The rider of a hoverboard stands on this flexible cover, which must grip the shoe and pass its pressure to a stiff plate underneath. Heights are from the metal deck below, x runs outboard from the board's middle. A housing lies over the deck with its inner face at 3.7 mm and its outer face at 6.5 mm. Its opening has corners at (85, ±42), (122, ±69.5) and (219.5, ±69.5), rounded 30, 60 and 10 mm, plus 0.2 mm all round. The plate's top is at 6 mm, 9 mm inside that outline; it hinges near x = 98 and sinks 3 mm at x = 198. A child's foot of 100 N must sink it, and an adult may put 1000 N on it. It is used outdoors, and 200,000 are needed a year.

The cover has to be soft at its edge and firm under the shoe. Natural rubber, pressed in a mould, does both in one piece. Outdoors, ozone and sunlight crack it where it is strained, so the mix needs carbon black and an antiozonant.

A flange reaches just over 2 mm under the housing. It is 4.15 mm thick in a 3.7 mm gap, so the 0.45 mm squeeze holds and seals it without screws. Over the plate the rubber is 3 mm thick and rests on the plate's top at 6 mm. Between plate and rim it thins to a membrane of 1.2 mm, which bends when a light foot sinks the plate; at the full 3 mm this strip would resist far more.

The edge above the housing is bevelled. Nine ribs, 1.7 mm high, grip the sole. They fan out and widen from 4.6 to 9.4 mm, and the middle three start further out.

The part in build123d (millimetres):

```python
"""Foot pad.

The metal deck, from which the brief measures heights, is at z = 20 (FRAME_TOP); DECK_Z is the housing's outer face.
"""

from build123d import *

DRAFT = 1.5
WALL = 2.8
DECK_Z = 26.5
PAD_X, PAD_HALF_WIDTH, PAD_NOSE, PAD_CORNERS = (85, 219.5), 69.5, (122, 42), (30, 60, 10)
PAD_TOP, RIB_HEIGHT, RIB_CORNER = 29, 1.7, 1.2
RIB_ROOT, RIB_TIP = (95, 10.3, 4.6), (211, 19.3, 9.4)  # x, pitch, width
SHORT_RIBS = {-1: 138, 0: 143, 1: 138}  # where the three middle ribs begin
PAD_PLATE_Z = (23.8, 26)
PAD_WALL, MEMBRANE, PLATE_INSET, PAD_SQUEEZE = 1.5, 1.2, 9, 0.45
PAD_BEVEL = 64
FRAME_TOP = 20


def mirrored(half):
    """A closed outline from its half on +y."""
    return [*[(x, -y) for x, y in half], *half[::-1]]


def drafted(sketch, root, tip, draft=DRAFT):
    """The sketch, drawn at its root, narrowing along z to its tip."""
    solids = [Solid.extrude_taper(face, (0, 0, abs(tip - root)), draft) for face in sketch.faces()]
    return [Pos(0, 0, root) * (s if tip > root else s.mirror(Plane.XY)) for s in solids]


def pad_outline(grow=0.0):
    with BuildSketch() as outline:
        Polygon(*mirrored([(PAD_X[0], PAD_NOSE[1]), (PAD_NOSE[0], PAD_HALF_WIDTH), (PAD_X[1], PAD_HALF_WIDTH)]), align=None)
        for x, radius in zip((PAD_X[0], PAD_NOSE[0], PAD_X[1]), PAD_CORNERS):
            fillet(outline.vertices().filter_by_position(Axis.X, x - 0.1, x + 0.1), radius)
        if grow:
            offset(amount=grow)
    return outline.sketch


with BuildSketch() as ribs:
    for k in range(-4, 5):
        def edge(x, side):
            f = (x - RIB_ROOT[0]) / (RIB_TIP[0] - RIB_ROOT[0])
            return x, sum(w * (k * pitch + side * width / 2) for w, (_, pitch, width) in ((1 - f, RIB_ROOT), (f, RIB_TIP)))
        start = SHORT_RIBS.get(k, RIB_ROOT[0] - 1)
        Polygon(edge(start, -1), edge(PAD_X[1], -1), edge(PAD_X[1], 1), edge(start, 1), align=None)
    add(pad_outline(-7), mode=Mode.INTERSECT)
    offset(amount=-RIB_CORNER)
    offset(amount=RIB_CORNER)  # which rounds their corners
with BuildPart() as pad:
    # the flange is squeezed between housing and metal deck
    add(drafted(pad_outline(2.5), FRAME_TOP, DECK_Z - WALL + PAD_SQUEEZE))
    extrude(Pos(0, 0, FRAME_TOP + 1) * pad_outline(), amount=DECK_Z - FRAME_TOP - 0.8)
    add(drafted(pad_outline(), DECK_Z + 0.2, PAD_TOP, PAD_BEVEL))
    extrude(Pos(0, 0, PAD_TOP) * ribs.sketch, amount=RIB_HEIGHT)
    # a thin membrane all round the plate lets a child's foot sink it
    add(drafted(pad_outline(-PAD_WALL), FRAME_TOP, PAD_PLATE_Z[1]), mode=Mode.SUBTRACT)
    add(drafted(pad_outline(-PAD_WALL - 0.3), PAD_PLATE_Z[1], PAD_TOP - MEMBRANE, PAD_BEVEL), mode=Mode.SUBTRACT)
    add(drafted(pad_outline(0.2 - PLATE_INSET), PAD_TOP - MEMBRANE / 2, PAD_PLATE_Z[1]))

result = pad.part
```
